When a robot's lifting platform reaches the top, something has to stop it even if the drive doesn't. That is this part's job. One sits under each of four 20 mm guide posts, held by an M8 button-head screw, 14 mm across the head, in the post's lower end. At the top of travel it meets the flat lower face of the post's guide, which is 42 mm across with an opening of about 24 mm. The drive can pull with 6 kN, and one post may meet its stop before the others. One of the four also works two inductive end switches, M8 size with 2 mm of range, whose faces stand 21 mm from the post's axis. Indoors, dry. Four to a robot and 200 robots make 800 a year.

The switches ask for steel, since their range shrinks on aluminium. A disc of 40 mm diameter passes them at 1 mm, half their range, and overlaps the guide's face nearly to its edge.

At the stop the guide presses on the rim at a mean radius of about 16 mm, while the screw head holds the middle at 7 mm. Taken as a ring bent over the head, 6,000 × 9 / 44 mm gives 1,230 N mm per mm. A thickness of 6 mm sees about 205 MPa, which cold-drawn free-cutting steel bears. At 4 mm it would be 460 MPa, and the disc would dish.

It is a plain disc with a 9 mm hole. It is drilled and parted from bright bar and then faced, so the bar's own surface serves as the rim. The outer edges are broken by 0.5 mm.

The part in CadQuery (millimetres):

```python
"""Stop collar."""

import cadquery as cq

CLEAR = {3: 3.4, 4: 4.5, 5: 5.5, 6: 6.6, 8: 9, 10: 11}
COLLAR_D = 40
COLLAR_T = 6
EDGE = 0.5

result = (
    cq.Workplane("XY")
    .circle(COLLAR_D / 2)
    .extrude(COLLAR_T)
    .edges("%CIRCLE")
    .chamfer(EDGE)
    .faces(">Z")
    .workplane(origin=(0, 0, COLLAR_T))
    .hole(CLEAR[8])
)
```
